A delivery robot's drive wheel trails on a sprung arm. This bracket hangs the arm's pivot under the robot's base plate.

Datum: the plate's underside, midway between the two fixing threads.
- Plate: two M5 threads, 30 mm apart fore and aft.
- Pivot: a 10 mm pin, lying crosswise, with its axis 53 mm below the plate. A clip at each end holds it.
- Arm: its bearing is 42 mm wide over the flanges and 18 mm across. It must turn freely, with at most 1.5 mm of end play.
- Assembly: the bracket is screwed up from below with the arm already pinned in it.
- Load when the tyre scrubs: 125 N sideways at the pin, with 360 N up at one end of the pin and down at the other, and 230 N forward at one end and back at the other.
- Room: 69 mm below the plate; 60 mm crosswise, including pin and clips.
- Indoors, with wet floors at times.
- 6,000 a year.

The arm needs a support on each side of its bearing and a flat face against the plate, which makes a U. I bend it from 45 x 4 mm flat bar in S235, so there is no weld to distort it, and zinc plate it.

The lugs stand 42.8 mm apart, 0.8 more than the bearing. A bend like this scatters by about half a millimetre, and the arm must still turn at the narrow end of that. For the same reason both pin holes are reamed in line after bending.

The foot is weakest at its screw holes, where 34 mm of width remains: (125 x 51 + 360 x 23.4) / 91 = 163 MPa. The forward and backward pair twists it with 230 x 51 = 11,700 N mm, which brings the stress to about 200 MPa, still below the 235 MPa yield.

The screw holes lie 15 mm either side of the middle, so a 9.5 mm screw head and its key pass beside the 18 mm bearing. The legs are 66 mm long, which leaves 8 mm of steel under the pin hole and stays within the room.

The part in build123d (millimetres):

```python
"""Pivot bracket. A U of flat bar that hangs under the base plate.

Drawn upside down: z = 0 is the plate's underside, and z points down from it.
"""

import math
from build123d import *

SIDES = (1, -1)  # right, left
UP = (0, 0, 1)
BASE_Z = 98
PIVOT_Z = 45
PIVOT_D = 10
PIVOT_LUG, PIVOT_FOOT, PIVOT_LEG, PIVOT_HOLES = 4, 45, 66, 30
PIVOT_TUBE = (18, 12, 40)
PIVOT_BUSH = (10, 12, 9, 18, 1)
PIVOT_END_PLAY = 0.8  # of the arm between the bent lugs, and of the lugs between the pin's clips
PIVOT_GAP = PIVOT_TUBE[2] + 2 * PIVOT_BUSH[4] + PIVOT_END_PLAY


def tan(degrees):
    return math.tan(math.radians(degrees))


def peg(at, along, d, length, draft=0):
    """A pin, boss or hole of diameter d at its start, which narrows by its draft."""
    plane = Plane(at, z_dir=along)
    return Solid.make_cone(d / 2, d / 2 - length * tan(draft), length, plane) if draft else Solid.make_cylinder(d / 2, length, plane)


def outline(corners, plane=Plane.XY, grow=0):
    """A sketch through corners (u, v) or (u, v, radius), grown all round."""
    area = sum(a[0] * b[1] - a[1] * b[0] for a, b in zip(corners, [*corners[1:], corners[0]]))
    with BuildSketch(plane) as sketch:
        Polygon(*[corner[:2] for corner in corners[:: 1 if area > 0 else -1]], align=None)
        for u, v, *radius in corners:
            if radius:
                fillet(sketch.vertices().sort_by_distance((u, v))[0], radius[0])
        if grow:
            offset(amount=grow, kind=Kind.INTERSECTION)
    return sketch.sketch


def both_sides(corners):
    """The corners of a right half, followed by their mirror images."""
    return [*corners, *[(-u, *rest) for u, *rest in reversed(corners)]]


def folded(path, thickness, plane):
    """The section of a sheet whose middle follows a path; every bend has an inner radius of one thickness."""
    points = [Vector(*p) for p in path]
    ways = [(b - a).normalized() for a, b in zip(points, points[1:])]
    faces = {side: [] for side in SIDES}
    for k, point in enumerate(points):
        before, after = ways[max(k - 1, 0)], ways[min(k, len(ways) - 1)]
        mitre, turn = Vector(UP).cross(before + after) / (1 + before.dot(after)), before.cross(after).Z
        for side in SIDES:
            corner = point + mitre * (side * thickness / 2)
            faces[side].append((corner.X, corner.Y, *([thickness * (1 if side * turn > 0 else 2)] if abs(turn) > 1e-6 else [])))
    return outline(faces[1] + faces[-1][::-1], plane)


def grid(at, dx, dy):
    """Two or four places about a middle."""
    return sorted({(at[0] + i * dx / 2, at[1] + k * dy / 2) for i in SIDES for k in SIDES})


def bores(table, depth, plane=Plane.XY):
    """Holes from a table of diameter: places. A tapped hole is drawn at its thread's size."""
    return [peg(plane.from_local_coords(tuple(at[:2])), plane.z_dir, d, depth) for d, places in table.items() for at in places]


t, x = PIVOT_LUG, (PIVOT_GAP + PIVOT_LUG) / 2
with BuildPart() as part:
    extrude(folded(both_sides([(x, PIVOT_LEG), (x, t / 2)]), t, Plane.XZ), PIVOT_FOOT / 2, both=True)
    add([*bores({5.5: grid((0, 0), 0, PIVOT_HOLES)}, t), peg((-40, 0, BASE_Z - PIVOT_Z), (1, 0, 0), PIVOT_D, 80)], mode=Mode.SUBTRACT)

result = part.part
```
